A motor's speed controller rides on a drone's arm in an open-topped tray. Datum: the middle of the arm clamp's flat top; x runs outward.

- Clamp: 44 mm long, 46 wide, M4 threads at (±17.5, ±11.5), and a cable window 30 x 20.6 mm with 7.5 mm corners. Beyond it the arm's tube lies 6 mm lower.
- Board: 114 x 52 x 1.6 mm, parts downward, top face at 16 mm, M3 screws at (±52, ±20.5). A 120 x 58 mm pad and lid press on it; it is bare underneath across x = 23, and at x = -1.6 beyond 12.5 mm from the middle.
- Four capacitors, 12.5 x 20 mm, lie along x from -25.4 to -45.4, 12.7 mm apart, axes at 3.8 mm. They need cooling.
- Three motor leads leave outward through a rubber boot 33 mm wide.
- The motor's rim passes 75 mm from the datum.
- IP65; 800 a year.

Height is the problem. Over the clamp, a 2 mm floor leaves 12.4 mm under the board, and the capacitors need 12.5. So the tray straddles the clamp: both ends drop 5 mm below its top, 1 mm clear of the tube, and the capacitors lie there in round seats that also draw off their heat.

I mill it from 6061. At 800 a year with floors at several depths, that needs no mould, and the metal cools.

The tray is 120 x 58 mm with 2.5 mm walls. The board rests on four corner posts, flush with the rim. The pad would bow the board, so a 2 mm rib at x = 23 and two stubs at x = -1.6 back it where it is bare.

The posts take the M3 screws in blind threads, which keep water out. The outer end is notched 33 mm wide for the boot, and the floor repeats the clamp's window.

CAD program (build123d, mm):

```python
"""Controller tray. z = 0 is the axis of the arm's tube; the brief's datum, the clamp's top, is at z = 26."""

import math
from build123d import *

CLEAR = {2.5: 2.9, 3: 3.4, 4: 4.5, 5: 5.5, 6: 6.6, 8: 9}
BOARD_T = 1.6
DECK_TOP = 26
CLAMP_L = 44
CLAMP_SCREWS = [(sx * 17.5, sy * 11.5) for sx in (1, -1) for sy in (1, -1)]
WINDOW = (30, 20.6)
WINDOW_R = 7.5
ESC_L = 120
ESC_W = 58
ESC_BOTTOM = 21
ESC_RIM = 42
ESC_WALL = 2.5
ESC_FLOOR, ESC_STEP, ESC_WELL, SADDLE_L, RIB_T = 28, 25, 23, CLAMP_L + 0.4, 2  # the tray straddles its clamp, with a well at each end
WELL_X, STUB_X, STUB_Y = SADDLE_L / 2 + RIB_T, -1.6, 12.5  # a rib and two stubs back the board against the pad
ESC_UNDERCUT = 4
ESC_SCREWS = [(sx * 52, sy * 20.5) for sx in (1, -1) for sy in (1, -1)]
BOOT_W = 33
CAN_D = 12.5
CAN_PITCH = 12.7
CAN_Z = 29.8
CRADLE = (-41, -31)
CANS_Y = [(k - 1.5) * CAN_PITCH for k in range(4)]
CAN_SEAT = (CRADLE[0] - 1.5, CRADLE[1] + 1.5)
UP = (Align.CENTER, Align.CENTER, Align.MIN)
DOWN = (Align.CENTER, Align.CENTER, Align.MAX)


def sin(degrees):
    return math.sin(math.radians(degrees))


def tan(degrees):
    return math.tan(math.radians(degrees))


class Outline(BaseSketchObject):
    """A polygon whose corners are (x, y) or (x, y, radius)."""

    def __init__(self, corners, mode=Mode.ADD):
        points = [Vector(c[0], c[1]) for c in corners]
        turns = []
        for k, (corner, at) in enumerate(zip(corners, points)):
            if len(corner) < 3:
                turns.append((at, None, at))
                continue
            back, on = (points[k - 1] - at).normalized(), (points[(k + 1) % len(points)] - at).normalized()
            half, radius = back.get_angle(on) / 2, corner[2]
            leg = radius / tan(half)
            turns.append((at + back * leg, at + (back + on).normalized() * (radius / sin(half) - radius), at + on * leg))
        edges = []
        for (start, middle, end), (following, _, _) in zip(turns, turns[1:] + turns[:1]):
            if middle is not None:
                edges.append(Edge.make_three_point_arc(start, middle, end))
            if (following - end).length > 1e-6:
                edges.append(Edge.make_line(end, following))
        face = Face(Wire(edges))
        super().__init__(face if face.normal_at().Z > 0 else -face, 0, None, mode)


def drill(places, diameter, depth, along=(0, 0, -1), point=False):
    """Holes from each place along a direction, in the part being built; point leaves the drill's cone."""
    for place in places:
        plane = Plane(place, z_dir=along)
        add(Solid.make_cylinder(diameter / 2, depth, plane), mode=Mode.SUBTRACT)
        if point:
            add(Solid.make_cone(diameter / 2, 0, diameter / 2 / tan(59), plane.offset(depth)), mode=Mode.SUBTRACT)


def tap_blind(places, size, core, thread, depth, along=(0, 0, -1)):
    drill(places, core, depth, along, point=True)
    drill(places, size, thread, along)


def esc_block(low, high, bevel):
    """The controller's case between two heights, bevelled along both sides and the nose: above, or below if bevel is negative."""
    with BuildPart() as block:
        with Locations((0, 0, low)):
            Box(ESC_L, ESC_W, high - low, align=UP)
        edges = block.faces().sort_by(Axis.Z)[-1 if bevel > 0 else 0].edges().sort_by(Axis.X)[:3]
        chamfer(edges, abs(bevel))
    return block.part


def tray_pocket(start, end, side, stubs=False):
    """A pocket between two places along the tray, which keeps off the corner posts; beyond the tray's end it opens into the boot's notch."""
    post_x, post_y, corner = ESC_SCREWS[0][0] - 4, BOOT_W / 2, 3.2
    half = [(start, side, corner)] if start >= -post_x else [(start, post_y, corner), (-post_x, post_y, 3), (-post_x, side, corner)]
    if stubs:
        half += [(STUB_X - RIB_T / 2, side, corner), (STUB_X - RIB_T / 2, STUB_Y, 0.9), (STUB_X + RIB_T / 2, STUB_Y, 0.9), (STUB_X + RIB_T / 2, side, corner)]
    half += [(end, side, corner)] if end <= post_x else [(post_x, side, corner), (post_x, post_y, 3), (end, post_y, corner)]
    return [*half, *[(x, -y, radius) for x, y, radius in reversed(half)]]


ESC_INSIDE_X, ESC_INSIDE_Y = ESC_L / 2 - ESC_WALL, ESC_W / 2 - ESC_WALL
WELL_END, WELL_SIDE = ESC_INSIDE_X - ESC_WALL, ESC_INSIDE_Y - ESC_WALL
TRAY_POCKETS = [
    (ESC_FLOOR, tray_pocket(-ESC_INSIDE_X, SADDLE_L / 2, ESC_INSIDE_Y, stubs=True)),
    (ESC_STEP, tray_pocket(WELL_X, ESC_L, ESC_INSIDE_Y)),
    (ESC_STEP, tray_pocket(-ESC_INSIDE_X, -WELL_X, ESC_INSIDE_Y)),
    *[(ESC_WELL, tray_pocket(start, end, WELL_SIDE)) for start, end in ((-WELL_END, CRADLE[0]), (CRADLE[1], -WELL_X), (WELL_X, WELL_END))],
]


def at(places, piece):
    return [place * piece for place in places]


with BuildPart() as tray:
    add(esc_block(ESC_BOTTOM, ESC_RIM, -ESC_UNDERCUT))
    with Locations((0, 0, DECK_TOP)):
        Box(SADDLE_L, ESC_W, DECK_TOP, align=DOWN, mode=Mode.SUBTRACT)
    with BuildSketch(Plane.XY.offset(ESC_RIM - BOARD_T)):
        RectangleRounded(2 * ESC_INSIDE_X, 2 * ESC_INSIDE_Y, 3.2)
    extrude(amount=BOARD_T, mode=Mode.SUBTRACT)
    for floor, corners in TRAY_POCKETS:
        with BuildSketch(Plane.XY.offset(floor)):
            Outline(corners)
        extrude(amount=ESC_RIM, mode=Mode.SUBTRACT)
    drill([(CAN_SEAT[0], y, CAN_Z) for y in CANS_Y], CAN_D + 0.1, CAN_SEAT[1] - CAN_SEAT[0], (1, 0, 0))
    with BuildSketch(Plane.XY.offset(DECK_TOP)):
        RectangleRounded(*WINDOW, WINDOW_R)
        with Locations(CLAMP_SCREWS):
            Circle(CLEAR[4] / 2)
    extrude(amount=ESC_FLOOR - DECK_TOP, mode=Mode.SUBTRACT)
    tap_blind([(x, y, ESC_RIM - BOARD_T) for x, y in ESC_SCREWS], 3, 2.5, 8, 10)

result = tray.part
```
